Please design the base of a 60 kg benchtop picking cell. It ties everything to the bench and keeps column and feeder in line.

Datum: middle of the rear edge, x forward, y sideways.

- Bench: M8 threads at x = 25 and 475, y = ±107. The underside lies flat on the bench.
- Two column plates, 20 mm thick and 180 mm long, stand on top with outer faces at y = ±150. Each has M6 threads in its foot at x = 16, 60, 120 and 164, y = ±140, and 6 mm dowels standing 10 mm out at x = 38 and 142.
- Feeder: four 20 mm feet at x = 208 and 372, y = ±126, each with an M6 screw from above.
- Hopper drive: M6 screws from above at (40, 41) and (120, 41).
- Earth terminal: M4 screw at (48, 103).

The robot shakes the column with up to 30 N, about 0.5 m up. Dry indoor air. 100 a year.

The base has to hold positions for three assemblies and lie flat, so I mill it from 6061 plate and anodise it. The anodised layer insulates, so the earth terminal's thread and a 10 mm spot round it are masked and stay bare. It is 500 x 300 mm: 25 mm beyond the bench screws at each end, and flush with the column plates' outer faces.

Thickness follows from the column joint. The M6 heads sink 6.5 mm into the underside and leave 8.5 mm to clamp, which makes 15 mm. The M8 heads sink 8.5 mm into the top.

Two round holes for each column plate would jam when the dowel distance scatters. The front dowel therefore gets a 6 mm hole, and the rear one a slot 6.04 mm wide with 1 mm of room each way. The slot is 11 mm deep, so the dowel can't bottom, and 4 mm of plate stays below it.

A single pocket, 200 x 280 mm and 1 mm deep, gives the four feeder feet one common level. Feeder and hopper screws go into M6 threads right through the plate.

The model, in FreeCAD:

```python
"""Base plate."""

import FreeCAD as App
import Part
from FreeCAD import Vector

PITCH = {2: 0.4, 3: 0.5, 4: 0.7, 5: 0.8, 6: 1.0, 16: 1.5}
CLEAR = {3: 3.4, 4: 4.5, 5: 5.5, 6: 6.6, 8: 9.0}
COUNTERBORE = {3: 6.0, 4: 8.0, 5: 10.0, 6: 11.0, 8: 14.0}
LEAD_IN = 0.5
DOWEL_PLAY, DOWEL_FLOAT = 0.04, 1  # a dowel's room in a slot: across it, and each way along it
LENGTH, WIDTH, CORNER_R = 500, 300, 15
BASE_T = 15
SIDE_T = 20
OUTER = WIDTH / 2
INNER = OUTER - SIDE_T
SIDE_Y = (INNER + OUTER) / 2
SIDE_SCREW_X, SIDE_DOWEL_X = (16, 60, 120, 164), (38, 142)
SIDE_SCREWS = [(x, s * SIDE_Y) for s in (-1, 1) for x in SIDE_SCREW_X]
SIDE_DOWELS = [(x, s * SIDE_Y) for s in (-1, 1) for x in SIDE_DOWEL_X]
SIDE_DOWEL_D, SIDE_DOWEL_DEPTH = 6, 11
BASE_DOWEL_HOLES = SIDE_DOWELS[1::2]  # its front dowel places each side plate, and the rear one, in a slot, aims it
BASE_DOWEL_SLOTS = [p for p in SIDE_DOWELS if p not in BASE_DOWEL_HOLES]
SIDE_GRIP = 8.5
BENCH_HOLES = [(x, y) for x in (25, 475) for y in (-107, 107)]
FEEDER_X = 290
SEAT_L, SEAT_W, SEAT_DEPTH = 200, 280, 1
FEEDER_FEET = [(x, y) for x in (-82, 82) for y in (-126, 126)]
HOPPER_SCREWS = [(40, 41), (120, 41)]
BASE_EARTH = (48, 103)
UP, DOWN = Vector(0, 0, 1), Vector(0, 0, -1)


def level(points, z):
    return [Vector(x, y, z) for x, y in points]


def upright(shape):
    return [e for e in shape.Edges if e.BoundBox.ZLength > 0.5]


def drill(points, out, *steps, lead=0, tip=False):
    """Stepped holes in the face that looks along out; steps are (diameter, depth), tip is the drill's point."""
    tools = []
    inward = out * -1
    for p in points:
        above = lead
        if lead:
            r = steps[0][0] / 2
            tools.append(Part.makeCone(r + lead, r, lead, p, inward))
        for d, depth in steps:
            tools.append(Part.makeCylinder(d / 2, depth - above, p + inward * above, inward))
            above = depth
        if tip:
            d = steps[-1][0]
            tools.append(Part.makeCone(d / 2, 0, 0.18 * d, p + inward * above, inward))
    return tools


def tapped(points, out, size, depth):
    """Blind threads, drilled three pitches deeper."""
    return drill(points, out, (size, depth), (size - PITCH[size], depth + 3 * PITCH[size]), tip=True)


def slot_outline(point, width, z):
    """A slot along X, its ends centred DOWEL_FLOAT each side of the point."""
    x, y, r = point.x, point.y, width / 2
    x0, x1 = x - DOWEL_FLOAT, x + DOWEL_FLOAT
    a, b = Vector(x0, y - r, z), Vector(x1, y - r, z)
    c, d = Vector(x1, y + r, z), Vector(x0, y + r, z)
    return Part.Wire([
        Part.LineSegment(a, b).toShape(),
        Part.Arc(b, Vector(x1 + r, y, z), c).toShape(),
        Part.LineSegment(c, d).toShape(),
        Part.Arc(d, Vector(x0 - r, y, z), a).toShape(),
    ])


def slotted(points, d, depth):
    """Blind dowel slots, with a lead-in."""
    tools = []
    width = d + DOWEL_PLAY
    for p in points:
        tools.append(Part.Face(slot_outline(p, width, p.z)).extrude(Vector(0, 0, -depth)))
        wide = slot_outline(p, width + 2 * LEAD_IN, p.z)
        narrow = slot_outline(p, width - 2 * LEAD_IN, p.z - 2 * LEAD_IN)
        tools.append(Part.makeLoft([narrow, wide], True, True))
    return tools


def counterbored(points, out, size, seat, through):
    return drill(points, out, (COUNTERBORE[size], seat), (CLEAR[size], through))


# The plate's outline: square at the rear, round in front.
plate = Part.makeBox(LENGTH, WIDTH, BASE_T, Vector(0, -OUTER, 0))
plate = plate.makeFillet(CORNER_R, [e for e in upright(plate) if e.CenterOfMass.x > LENGTH / 2])

seat = Part.makeBox(SEAT_L, SEAT_W, SEAT_DEPTH, Vector(FEEDER_X - SEAT_L / 2, -SEAT_W / 2, BASE_T - SEAT_DEPTH))
seat = seat.makeFillet(11, upright(seat))

cuts = [seat]
cuts += counterbored(level(BENCH_HOLES, BASE_T), UP, 8, 8.5, BASE_T)
cuts += counterbored(level(SIDE_SCREWS, 0), DOWN, 6, BASE_T - SIDE_GRIP, BASE_T)
cuts += drill(level([(FEEDER_X + x, y) for x, y in FEEDER_FEET] + HOPPER_SCREWS, 0), DOWN, (6, BASE_T))
cuts += drill(level(BASE_DOWEL_HOLES, BASE_T), UP, (SIDE_DOWEL_D, BASE_T), lead=0.3)
cuts += slotted(level(BASE_DOWEL_SLOTS, BASE_T), SIDE_DOWEL_D, SIDE_DOWEL_DEPTH)
cuts += tapped(level([BASE_EARTH], BASE_T), UP, 4, 9)

for tool in cuts:
    plate = plate.cut(tool)

result = plate
Part.show(result)
```
